This is the load bed of a toy truck: it carries a removable tank and the plug that joins the truck to a robot.
- Datum: x from the centre line, y forward from the rear axle, z from the floor.
- Chassis: top at z = 33, with 5.0 mm holes at (0, −12) and (±7.5, 29). Steel screws, 2.9 mm, rise through them to z = 43.2. Its rear wall lies between y = −21.6 and −19.6, top at z = 25.5, reached by slots 2.4 mm wide at x = ±5.4.
- Cab: a tongue 1.5 mm thick lies on the chassis at x = ±12, y = 25 to 35, with 5.1 mm holes at (±7.5, 29). Its back wall is at y = 35.3.
- Rear tyres: 40 mm across, axle at z = 20, from x = 17 outward.
- Tank: flat base at z = 46.5. Hand screws (7 mm thread, 12 mm shank) seat at x = ±23, y = −1, z = 53.5, on a wall that ends at x = ±21.55. Inward of it the base is open to x = ±10.7, from y = −6.4 to 4.4.
- Plug: axis at z = 26.5, 10.5 mm across and 5.5 mm long, on a 12.5 mm collar, with a hand screw in its end at y = −34.
- Loads at the plug: 67 N pull, 30 N down.

The plug decides the structure. It hangs 6.5 mm below the chassis top. A plate 18 mm wide and 1.4 mm thick would see 67 × 6.5 / 5.9 = 74 MPa there, and ABS yields at 45. So two keels stand behind the plate at x = ±5.4, hook over the chassis's rear wall and run forward to the screw posts.

The deck is one ABS moulding with 1.4 mm walls. Two slides meet inside the plug and form its one turn of thread. Side slides form the bores of two lugs that stand up into the tank. The lugs end at x = ±21.4, which leaves 0.15 mm to the tank's wall. Their nuts are half turns on opposite sides, each under a window, so no core has to unscrew.

The three posts end in 4.8 mm dowels. The front two stop 1.5 mm higher and so clamp the cab's tongue. Over the tyres the bed comes down no lower than z = 41.6, 1.6 mm clear.

The model, in build123d:

```python
"""Deck. Load bed, rear bumper and mudguards, with the tank's lugs and the spigot by which the truck joins the robot."""

import math
from build123d import *

WALL, RIB = 1.4, 1
DRAFT, CORE_DRAFT = 1, 0.6  # on walls; on pins, bores and ribs
LAP = 1  # how far a feature reaches into the one that it grows from
FAR = 70  # reach of a cut that goes right through
PLAY = 0.3
THREAD_D = 7
ROOT_D = 5
THREAD_PITCH = 2.5
SHANK = 12
FLANK = 25
THREAD_GAP = 0.9
THREAD_START = -1.8
THREAD_CLEAR, BOSS_D = THREAD_D + PLAY, 10.2
HALF_TURN_ARC, WHOLE_NUT_ARC, PIP_ARC, NUT_RING, NUT_SWAP = 150, 330, 30, 3.9, 7.55  # a plain ring, then a window on one side and beyond this depth on the other
HALF_TURNS, WHOLE_NUT_TURN = ((2, 180), (3, 0)), 2  # turn and angle of each ridge
GRIP = 0.05  # two ribs in each nut face the screw's flats, and its crests must push each back so far: a loose screw clicks and stays
WHOLE_NUT_WAIST = THREAD_PITCH * (WHOLE_NUT_TURN - 0.5) - THREAD_START
PILOT_D = 2.4
POST_D = 6.6
DOWEL_D = 4.8
DOWEL_DEPTH = 1.2
REAR_POSTS = [(0, -12)]
MID_POSTS = [(-7.5, 29), (7.5, 29)]
WHEEL_R = 20
CHASSIS_HALF = 16
CHASSIS_REAR = -21
CHASSIS_SEAM = 25.5
CHASSIS_TOP = 33
PANEL_PROUD = 0.6
BULKHEAD_T = 1
TONGUE_T = 1.5  # the cab's tongue under the front posts
DECK_HALF, DECK_REAR, DECK_FRONT, DECK_TOP, DECK_CORNER, DECK_EDGE = 26.5, -26, 35, 43, 7.5, 1.8
PLINTH_HALF, PLINTH_REAR, PLINTH_TOP, PLINTH_CORNER = 23.5, -23, 46.5, 6.5
GUARD_IN, GUARD_OUT, GUARD_REAR, GUARD_TOP = 25, 30, -20, 46
GUARD = [(GUARD_REAR, CHASSIS_TOP), (22, CHASSIS_TOP), (21.5, 40.5, 3), (16.5, GUARD_TOP, 4), (-14.5, GUARD_TOP, 4), (-19.5, 40.5, 3)]
GUARD_ARCH = [(-18.5, WHEEL_R), (19.5, WHEEL_R), (19, 39.5, 2), (15, 43.5, 2), (-13.5, 43.5, 2), (-17.5, 39.5, 2)]
STEP_X, STEP_PANELS, STEP_PANEL_W, STEP_PANEL_PROUD = 27, (27.5, 32), 3.5, 0.4
STEP = [(15.5, CHASSIS_TOP), (DECK_FRONT, CHASSIS_TOP), (DECK_FRONT - 0.3, 44.5, 1), (27, 44.5, 1), (24, 47, 1), (19.5, 47, 1), (16, 42)]
BOLSTER_HALF, BOLSTER_T, BOLSTER_TOP = 24, 2, 49.5
LAMP_LIP_X, LAMP_LIP_PROUD, LAMP_LIP_H = 18, 0.8, 1.2
SPIGOT_Z, SPIGOT_D, SPIGOT_END = 26.5, 10.5, -34
COLLAR_D, COLLAR_END, HANGER_HALF, HANGER_R = 12.5, -28.5, 9, 7
KEEL_X, KEEL_FOOT, KEEL_HOOK_END, KEEL_HEEL, KEEL_RIB_FOOT = 5.4, 21.5, -15, -3, 41  # two keels behind the hanger hook over the chassis's rear wall and run on to the posts
MOUNT_Y, MOUNT_Z, MOUNT_SEAT = -1, 53.5, 23
LUG_IN, LUG_OUT = MOUNT_SEAT - SHANK, MOUNT_SEAT - WALL - 0.2
TONGUE_HALF = 12
MOUNT_SCREWS = [Plane((side * MOUNT_SEAT, MOUNT_Y, MOUNT_Z), (0, 0, 1), (side, 0, 0)).location for side in (1, -1)]
SPIGOT_SCREW = Plane((0, SPIGOT_END, SPIGOT_Z), (0, 0, -1), (0, -1, 0)).location
LUG_NUT = MOUNT_SEAT - LUG_OUT, SHANK + PLAY
SPIGOT_NUT = 0, DECK_REAR + WALL - SPIGOT_END + PLAY


def tan(degrees):
    return math.tan(math.radians(degrees))


def both(shape):
    """A feature of the right side and its twin on the left."""
    return [shape, shape.mirror(Plane.YZ)]


def outline(corners, plane=Plane.XY, inset=0):
    """A sketch through corners (u, v) or (u, v, radius)."""
    with BuildSketch(plane) as sketch:
        Polygon(*[corner[:2] for corner in corners], align=None)
        for u, v, *radius in corners:
            if radius:
                fillet(sketch.vertices().sort_by_distance((u, v, 0))[0], radius[0])
        if inset:
            offset(amount=-inset, kind=Kind.INTERSECTION)
    return sketch.sketch


def across(corners, x0, x1, inset=0):
    """A side profile (y, z), extruded from x0 to x1."""
    with BuildPart() as prism:
        extrude(outline(corners, Plane.YZ.offset(x0), inset), x1 - x0, dir=(1, 0, 0))
    return prism.part


def along(corners, y0, y1):
    """A cross section (x, z), extruded from y0 to y1."""
    with BuildPart() as prism:
        extrude(outline(corners, Plane.XZ.offset(-y0)), y1 - y0, dir=(0, 1, 0))
    return prism.part


def turned(corners):
    """A profile (radius, z), revolved about z."""
    with BuildPart() as solid:
        revolve(outline(corners, Plane.XZ), Axis.Z)
    return solid.part


def flanked(corners, x0, x1, z, lean=DRAFT, edge=0, inset=0):
    """A side profile between flanks that pass x0 and x1 at height z and lean together upward, with their edges rounded."""
    reach = LAP + max(-inset, 0)
    low, high = min(c[1] for c in corners) - reach, max(c[1] for c in corners) + reach
    x0, x1, below, above = x0 + inset, x1 - inset, (z - low) * tan(lean), (high - z) * tan(lean)
    with BuildPart() as solid:
        add(across(corners, x0 - 5, x1 + 5, inset))
        add(along([(x0 - below, low), (x1 + below, low), (x1 - above, high), (x0 + above, high)], -3 * FAR, 3 * FAR), mode=Mode.INTERSECT)
        if edge > inset:
            flanks = solid.faces().sort_by(Axis.X)
            base = solid.faces().sort_by(Axis.Z)[0 if lean > 0 else -1].edges()
            fillet([e for e in flanks[0].edges() + flanks[-1].edges() if e not in base], edge - inset)
    return solid.part


def block(x0, x1, y0, y1, z0, z1, corner=0, edge=0, draft=DRAFT, inset=0):
    """A block that stands on its outline at z0 and tapers toward z1; corner is one radius or (rear, front), edge rounds the end at z1."""
    upward = z1 > z0
    rear, front = [[r - inset] if r > inset + 0.3 else [] for r in (corner if isinstance(corner, tuple) else (corner, corner))]
    x0, x1, y0, y1 = x0 + inset, x1 - inset, y0 + inset, y1 - inset
    with BuildPart() as solid:
        plan = outline([(x0, y0, *rear), (x1, y0, *rear), (x1, y1, *front), (x0, y1, *front)], Plane.XY.offset(z0))
        extrude(plan if upward else -plan.face(), abs(z1 - z0) - inset, taper=draft)
        if edge > inset:
            fillet(solid.faces().sort_by(Axis.Z)[-1 if upward else 0].edges(), edge - inset)
    return solid.part


def slab(z0, z1, y0=-2 * FAR, y1=2 * FAR):
    """All that lies between two heights."""
    return block(-FAR, FAR, y0, y1, z0, z1, draft=0)


def facing(at, way):
    """The place of a round piece whose z axis points that way."""
    return Plane(at, z_dir=way).location


def rod(start, end, d, draft=0, lead_in=0):
    """A round pin or hole, d across at its start."""
    way = Vector(end) - Vector(start)
    tip = d / 2 - way.length * tan(draft)
    nose = [(tip, way.length - lead_in), (tip - lead_in, way.length)] if lead_in else [(tip, way.length)]
    return turned([(0, 0), (d / 2, 0), *nose, (0, way.length)]).moved(facing(start, way))


def helical(section, turn, start, arc):
    """A section (radius, height) swept along a play screw's groove, from the angle start in that turn, counted from the head."""
    with BuildPart() as solid:
        with BuildLine() as path:
            Helix(THREAD_PITCH, THREAD_PITCH * arc / 360, THREAD_D / 2)
        sweep(outline(section, Plane.XZ), path.line, is_frenet=True)
    return solid.part.moved(Location((0, 0, THREAD_START - THREAD_PITCH * (turn - start / 360)), (0, 0, start)))


def groove_section(root, outer, slack=0):
    """The screw's groove, round at its root; with slack on the flank that carries no load, the ridge of a nut."""
    half = lambda r: THREAD_GAP / 2 + (r - ROOT_D / 2) * tan(FLANK)
    return [(outer, -half(outer)), (outer, half(outer) - slack), (root, half(root) - slack, 0.3), (root, -half(root), 0.3)]


def nut_ridge(turn, middle, arc):
    """A ridge of thread about that angle of a bore; in the screw's second turn a short pip takes up the thread's play."""
    root, outer = (ROOT_D + PLAY) / 2, THREAD_CLEAR / 2 + 0.3
    flank = [corner[:2] for corner in groove_section(root + 0.15, outer - 0.1)[1:3]]
    with BuildPart() as ridge:
        add(helical(groove_section(root, outer, PLAY), turn, middle - arc / 2, arc))
        if turn == WHOLE_NUT_TURN:
            add(helical(flank + [(r, 0) for r, _ in reversed(flank)], turn, middle - PIP_ARC / 2, PIP_ARC))
    return ridge.part


def grip_ribs(mouth, end):
    """Two ribs along a bore; twice a turn the screw's crests spring its wall apart on them."""
    crest, wall = THREAD_D / 2 - GRIP, THREAD_CLEAR / 2 + 0.2
    return both(along([(wall, -mouth - 0.3), (crest, -mouth - LAP), (crest, -end), (wall, -end)], -RIB / 2, RIB / 2))


def screw_bore(mouth, end):
    """The plain bore of a play screw between two depths under its seat, with a lead-in."""
    r, lead_in = THREAD_CLEAR / 2, 0.3
    return turned([(0, -mouth), (r + lead_in, -mouth), (r + (end - mouth) * tan(CORE_DRAFT), -mouth - lead_in), (r, -end), (0, -end)])


def nut_window(ring, end):
    """A trough for the screw between two depths under its seat, open toward +x."""
    r, reach = THREAD_CLEAR / 2, 2 * BOSS_D
    wide, lean = r + reach * tan(CORE_DRAFT), tan(CORE_DRAFT)
    with BuildPart() as window:
        with BuildSketch(Plane.XY.offset(-end)):
            with BuildLine():
                ThreePointArc((0, r), (-r, 0), (0, -r))
                Polyline((0, -r), (reach, -wide), (reach, wide), (0, r))
            make_face()
        extrude(amount=end)
        split(bisect_by=Plane((-r, 0, -ring), z_dir=(-lean, 0, 1)), keep=Keep.BOTTOM)
    return window.part


def nut_windows(end):
    """The windows over a nut's two ridges: the first opens toward +x and the second toward -x, and they meet on a slanted face."""
    swap, trough = Plane((0, 0, -NUT_SWAP), z_dir=(tan(3), 0, 1)), nut_window(NUT_RING, end).solid()
    return [trough.split(swap, Keep.TOP), trough.mirror(Plane.YZ).split(swap, Keep.BOTTOM)]


def staggered_nut_room(mouth, end):
    """The bore through a ring, and behind it two troughs whose ridges bear on opposite sides of the screw."""
    with BuildPart() as room:
        add(screw_bore(mouth, NUT_RING))
        add(grip_ribs(mouth, NUT_RING), mode=Mode.SUBTRACT)
        add(nut_windows(end))
        add([nut_ridge(turn, middle, HALF_TURN_ARC) for turn, middle in HALF_TURNS], mode=Mode.SUBTRACT)
    return room.part


def whole_nut_bore(mouth, end):
    """A bore that opens both ways from its one turn of thread."""
    with BuildPart() as bore:
        add(screw_bore(mouth, WHOLE_NUT_WAIST))
        add(rod((0, 0, -WHOLE_NUT_WAIST), (0, 0, -end), THREAD_CLEAR, -CORE_DRAFT))
        add(nut_ridge(WHOLE_NUT_TURN, 180, WHOLE_NUT_ARC), mode=Mode.SUBTRACT)
        add(grip_ribs(mouth, WHOLE_NUT_WAIST + THREAD_PITCH / 2 + 0.15), mode=Mode.SUBTRACT)
    return bore.part


def arch(y, z, r, foot, flat=0.3):
    """A side profile with a round head about (y, z) and flanks that spread down to foot."""
    spread, narrow = (z - foot) * tan(DRAFT), r * tan(DRAFT)
    return [(y - r - spread, foot), (y + r + spread, foot), (y + r - narrow, z + r, r - flat), (y - r + narrow, z + r, r - flat)]


def posts(places, foot, top):
    """Screw posts whose shoulders stand at foot, with a dowel under each."""
    r, dowel, end = POST_D / 2, DOWEL_D / 2, CHASSIS_TOP - DOWEL_DEPTH
    post = turned([(0, end), (dowel - 0.3, end), (dowel, end + 0.3), (dowel, foot), (r, foot), (r + (top - foot) * tan(CORE_DRAFT), top), (0, top)])
    return [post.moved(Location(place)) for place in places]


def pilots(places, top):
    """The holes in which the steel screws cut their threads, with a lead-in."""
    r, mouth = PILOT_D / 2, CHASSIS_TOP - DOWEL_DEPTH
    pilot = turned([(0, mouth), (r + 0.3, mouth), (r, mouth + 0.6), (r - (top - mouth) * tan(CORE_DRAFT), top), (0, top)])
    return [pilot.moved(Location(place)) for place in places]


def wall_hook(wall_y, foot):
    """The gap in a web that hooks over the chassis's rear wall, between the faces wall_y; it widens downward as a lead-in."""
    rear, front, top = wall_y[0] - 0.1, wall_y[1] + 0.1, CHASSIS_SEAM + 0.1
    return across([(rear, top), (front, top), (front + 0.1, foot + LAP), (front + 0.6, foot - LAP), (rear - 0.6, foot - LAP), (rear - 0.1, foot + LAP)], -CHASSIS_HALF, CHASSIS_HALF)


def bulkhead(y, half, top, foot):
    """A rib across a shell, thicker toward its foot."""
    t, root = BULKHEAD_T / 2, BULKHEAD_T / 2 + abs(top - foot) * tan(CORE_DRAFT)
    return across([(y - root, foot), (y + root, foot), (y + t, top), (y - t, top)], -half, half)


def deck_body(inset=0):
    """The load bed with the tank's plinth on it, or the room under them."""
    with BuildPart() as body:
        add(block(-DECK_HALF, DECK_HALF, DECK_REAR, DECK_FRONT, CHASSIS_TOP, DECK_TOP, (DECK_CORNER, 0), inset=inset))
        if not inset:
            fillet(body.faces().sort_by(Axis.Z)[-1].edges().sort_by(Axis.Y)[:-1], DECK_EDGE)
        add(block(-PLINTH_HALF, PLINTH_HALF, PLINTH_REAR, DECK_FRONT - 0.5, DECK_TOP - 3, PLINTH_TOP, (PLINTH_CORNER, 2.5), DECK_EDGE, inset=inset))
    return body.part


def wheel_well():
    """Opens the deck's side wall over the rear tyre."""
    with BuildPart() as well:
        add(across(GUARD_ARCH, PLINTH_HALF - LAP, GUARD_OUT))
        add(slab(0, DECK_TOP - WALL), mode=Mode.INTERSECT)
    return well.part


def mount_lug():
    """Takes a side screw of the tank; its outer face is square to the screw."""
    with BuildPart() as lug:
        add(flanked(arch(MOUNT_Y, MOUNT_Z, BOSS_D / 2, PLINTH_TOP - LAP), LUG_IN, DECK_HALF, PLINTH_TOP))
        split(bisect_by=Plane.YZ.offset(LUG_OUT), keep=Keep.BOTTOM)
    return lug.part


def deck_pockets():
    """They core out the lugs and the front steps from below, and let the cab's tongue in."""
    half = THREAD_CLEAR / 2 - PLAY
    under_lug = block(MOUNT_SEAT - NUT_SWAP - LAP, LUG_OUT - WALL, MOUNT_Y - half, MOUNT_Y + half, DECK_TOP, MOUNT_Z - BOSS_D / 2)
    under_step = block(PLINTH_HALF - 3, DECK_HALF - WALL - 0.3, 19.5, 24.5, DECK_TOP - 3, PLINTH_TOP - WALL - 0.3)
    notch = block(-TONGUE_HALF - PLAY, TONGUE_HALF + PLAY, DECK_FRONT - 3, DECK_FRONT + LAP, CHASSIS_TOP, CHASSIS_TOP + TONGUE_T + 0.1)
    return [*both(under_lug), *both(under_step), notch]


def keel():
    """Leads the spigot's loads from the hanger into the chassis and the deck's posts."""
    rear, front, top = DECK_REAR + WALL / 2, MID_POSTS[0][1] - LAP, PLINTH_TOP - WALL / 2
    side = [(rear, KEEL_FOOT), (KEEL_HOOK_END - 0.5, KEEL_FOOT, 0.8), (KEEL_HOOK_END, CHASSIS_TOP), (KEEL_HEEL, CHASSIS_TOP), (KEEL_HEEL + 14, KEEL_RIB_FOOT, 5), (front, KEEL_RIB_FOOT),
            (front, top), (PLINTH_REAR + WALL, top), (PLINTH_REAR + WALL, DECK_TOP - WALL / 2), (rear + 0.3, DECK_TOP - LAP)]
    with BuildPart() as web:
        add(flanked(side, KEEL_X - WALL / 2, KEEL_X + WALL / 2, CHASSIS_SEAM, -CORE_DRAFT))
        add(wall_hook((CHASSIS_REAR - PANEL_PROUD, CHASSIS_REAR + WALL), KEEL_FOOT), mode=Mode.SUBTRACT)
    return web.part


hanger_foot, hanger_back = SPIGOT_Z - HANGER_R, DECK_REAR + WALL
spigot = lambda y: (0, y, SPIGOT_Z)
with BuildPart() as lamp_lips:
    add(block(-DECK_HALF - LAMP_LIP_PROUD, DECK_HALF + LAMP_LIP_PROUD, DECK_REAR - LAMP_LIP_PROUD, GUARD_REAR + 6, CHASSIS_TOP, CHASSIS_TOP + LAMP_LIP_H, (DECK_CORNER + LAMP_LIP_PROUD, 0), 0.5))
    add(block(-LAMP_LIP_X, LAMP_LIP_X, -FAR, FAR, 0, FAR, draft=0), mode=Mode.SUBTRACT)
with BuildPart() as hanger:
    add(along([(-HANGER_HALF, CHASSIS_TOP), (HANGER_HALF, CHASSIS_TOP), (HANGER_R - 1, hanger_foot, HANGER_R - 0.3), (1 - HANGER_R, hanger_foot, HANGER_R - 0.3)], DECK_REAR, hanger_back))
    add(across([(hanger_back, CHASSIS_TOP), (0, CHASSIS_TOP), (0, 0), (hanger_back - CHASSIS_TOP * tan(CORE_DRAFT), 0)], -FAR, FAR), mode=Mode.SUBTRACT)
with BuildPart() as deck:
    add(deck_body())
    add(lamp_lips.part)
    add(both(flanked(GUARD, GUARD_IN, GUARD_OUT, CHASSIS_TOP, edge=0.8)))
    add(both(flanked(STEP, PLINTH_HALF - LAP, STEP_X, CHASSIS_TOP, edge=0.5)))
    for y in STEP_PANELS:
        add(both(block(STEP_X - WALL, STEP_X + STEP_PANEL_PROUD, y - STEP_PANEL_W / 2, y + STEP_PANEL_W / 2, CHASSIS_TOP, DECK_TOP)))
    add(block(-BOLSTER_HALF, BOLSTER_HALF, DECK_FRONT - BOLSTER_T - PLAY, DECK_FRONT - PLAY, DECK_TOP, BOLSTER_TOP, edge=0.7))
    add(both(mount_lug()))
    add(deck_body(WALL), mode=Mode.SUBTRACT)
    add(both(across(GUARD_ARCH, GUARD_IN + WALL, FAR)), mode=Mode.SUBTRACT)
    add(both(wheel_well()), mode=Mode.SUBTRACT)
    add(deck_pockets(), mode=Mode.SUBTRACT)
    add(hanger.part)
    add(both(keel()))
    add(bulkhead(REAR_POSTS[0][1], KEEL_X, CHASSIS_TOP, PLINTH_TOP - LAP))
    add(rod(spigot(DECK_REAR), spigot(COLLAR_END), COLLAR_D, DRAFT, 0.4))
    add(rod(spigot(COLLAR_END), spigot(SPIGOT_END), SPIGOT_D, DRAFT, 0.3))
    add(posts(REAR_POSTS, CHASSIS_TOP, PLINTH_TOP - LAP) + posts(MID_POSTS, CHASSIS_TOP + TONGUE_T, PLINTH_TOP - LAP))
    for x, y in MID_POSTS:  # ribs tie these to the front wall
        add(block(x - RIB, x + RIB, y, DECK_FRONT - LAP, CHASSIS_TOP + TONGUE_T + PLAY, PLINTH_TOP - LAP - PLAY, draft=-CORE_DRAFT))
    add(pilots(REAR_POSTS + MID_POSTS, PLINTH_TOP - WALL), mode=Mode.SUBTRACT)
    add(whole_nut_bore(*SPIGOT_NUT).moved(SPIGOT_SCREW), mode=Mode.SUBTRACT)
    for seat in MOUNT_SCREWS:
        add(staggered_nut_room(*LUG_NUT).moved(seat), mode=Mode.SUBTRACT)

result = deck.part
```
